This is the lower of two plates, 54 mm apart, that clamp the four arms of a 48 kg sowing quadcopter; we need 4,000 a year, proof against fertiliser and hosing. With x to the left and y aft from the centre between the rotors, the arm clamps (M5 at ±25 along and ±30 across the arm, 4.8 mm pips at ±14 along it) centre on (±113.2, −238.5) at 36° to x, forward, and (±115, −73.4) at 54°, aft; M5 screws also hold arm collars (±150.6, 31.8), tail plates (±118, 0 and 32), nose tray (±48, −287; ±78, −284) and legs (±158, −174), M4 the pumps (±56, −128), a module (±49, −222) and clips (±121.5, 16), and M3 posts a board (±35, −259 and −101). A rear arm brings 154 N m, cables and hoses pass through, and a spreader drops in behind y = −36, 183 mm wide from −24.

Everything here is a hole in one plane, so a laser-cut sheet does the job without a tool. I take 3.04 mm 6061-T6, anodised against fertiliser.

The two plates work as a pair: 154 N m over 57 mm between their middles is 2.7 kN in each. Between a clamp's two bolt rows, 54.5 x 3.04 mm remains, so the stress is about 16 MPa. The thickness also gives press-in nuts and posts a firm hold. Their holes are 4.2, 5.4 and 6.4 mm, for places where no spanner reaches once the frame is closed.

The 5 mm pip holes set each clamp's angle before its bolts go in. The outline follows the clamps, 352 mm wide, with a notch at the rear for the spreader. A rounded 128 x 30 mm window passes the heavy leads, and round holes take grommets for hoses and thin cables.

CAD program (CadQuery, mm):

```python
"""Lower plate."""

import math
import cadquery as cq

SIDES = {1: "left", -1: "right"}
CLEAR = {3: 3.4, 4: 4.5, 5: 5.5}  # ISO 273 clearance holes
CLINCH_HOLE = {3: 4.2, 4: 5.4, 5: 6.4}  # for self-clinching nuts and standoffs


def both(*points):
    """The points, and their mirror images across the centre line."""
    return [(side * p[0], *p[1:]) for side in SIDES for p in points]


def whole(half):
    """A symmetric outline from its +x half."""
    return [*half, *[(-p[0], *p[1:]) for p in reversed(half)]]


def square(x, y):
    return both((x, y), (x, -y))


ROTOR_X, ROTOR_Y = 597, 590
FRONT_SWEEP, REAR_SWEEP = -36, 54  # the left arms' headings, from +x
ARMS = {"front right": (-1, -1), "front left": (1, -1), "rear left": (1, 1), "rear right": (-1, 1)}  # arms 1 to 4: side, end
ARM_END = {-1: 638, 1: 860}
BRACKET_INSET = 40
BRACKET_BOLTS = square(25, 30)
PEG_HOLE = 5
BRACKET_PIPS = both((14, 0))
FASTENER_AT = 714
FASTENER_POST = 33
PLATE_T = 3.04
PLATE_PLAN = whole([(128, -296, 20), (156, -280, 20), (176, -224, 20), (176, -180, 20), (158, -146, 20), (174, -84, 12), (170, -44, 10), (150, -16, 20), (164, 46, 10), (101, 46, 3), (101, -18, 20), (80, -44, 20)])
SIDE_BOLTS = [(118, 0), (118, 32)]
TRAY_BOLTS = both((48, -287), (78, -284))
HOSE_WAYS, LEAD_WAY, BELLY_WAY = {-1: (52, -180), 1: (76, -178)}, (0, -69), (0, -283)
CLIP_SCREW = (121.5, 16)
FRONT_SOCKET_BOLT = (158, -174)
HUB_Y = -180
HUB_POSTS = square(35, 79)
MODULE_EARS = both((49, 0))
SPRAY_AT = (0, -222)
PUMP_BOLTS = both((56, -128))


def outline(points):
    """A closed wire through rounded corners (x, y, radius)."""
    path = cq.Workplane("XY")
    for i, (x, y, r) in enumerate(points):
        corner = cq.Vector(x, y, 0)
        before, after = points[i - 1], points[(i + 1) % len(points)]
        a, b = ((cq.Vector(p[0], p[1], 0) - corner).normalized() for p in (before, after))
        half = math.acos(a.dot(b)) / 2
        reach = r / math.tan(half)
        start, end = corner + a * reach, corner + b * reach
        middle = corner + (a + b).normalized() * (r / math.sin(half) - r)
        path = path.lineTo(start.x, start.y) if i else path.moveTo(start.x, start.y)
        path = path.threePointArc((middle.x, middle.y), (end.x, end.y))
    return path.close()


def pod_place(side, end):
    heading = REAR_SWEEP if end > 0 else FRONT_SWEEP
    return cq.Location(cq.Vector(side * ROTOR_X, end * ROTOR_Y, 0), cq.Vector(0, 0, 1), heading if side > 0 else 180 - heading)


def spot(place, x, y):
    """A point of a placed piece, in the plate's plan."""
    return (place * cq.Location(cq.Vector(x, y, 0))).toTuple()[0][:2]


def bracket_place(side, end):
    return pod_place(side, end) * cq.Location(cq.Vector(BRACKET_INSET - ARM_END[end], 0, 0))


def through_bolts():
    """The bolts that draw plates, brackets and side fasteners together."""
    points = [spot(bracket_place(*arm), *p) for arm in ARMS.values() for p in BRACKET_BOLTS]
    points += [spot(pod_place(side, 1), -FASTENER_AT, side * FASTENER_POST) for side in SIDES]
    return points


def pip_holes():
    return PEG_HOLE, [spot(bracket_place(*arm), *p) for arm in ARMS.values() for p in BRACKET_PIPS]


def around(centre, points):
    return [(centre[0] + x, centre[1] + y) for x, y in points]


def lower_plate_nuts():
    return [*around(SPRAY_AT, MODULE_EARS), *PUMP_BOLTS]


holes = [(CLEAR[5], [*through_bolts(), *both(*SIDE_BOLTS), *TRAY_BOLTS]), (CLEAR[4], both(CLIP_SCREW)), (10, both(*HOSE_WAYS.values())), (16, [BELLY_WAY]), pip_holes()]
pressed = [(CLINCH_HOLE[3], around((0, HUB_Y), HUB_POSTS)), (CLINCH_HOLE[4], lower_plate_nuts()), (CLINCH_HOLE[5], both(FRONT_SOCKET_BOLT))]

plate = outline(PLATE_PLAN).extrude(PLATE_T)
for d, places in [*holes, *pressed]:
    plate = plate.cut(cq.Workplane("XY").pushPoints(places).circle(d / 2).extrude(PLATE_T))

lead_window = cq.Workplane("XY").center(*LEAD_WAY).rect(128, 30).extrude(PLATE_T).edges("|Z").fillet(10)

result = plate.cut(lead_window)
```
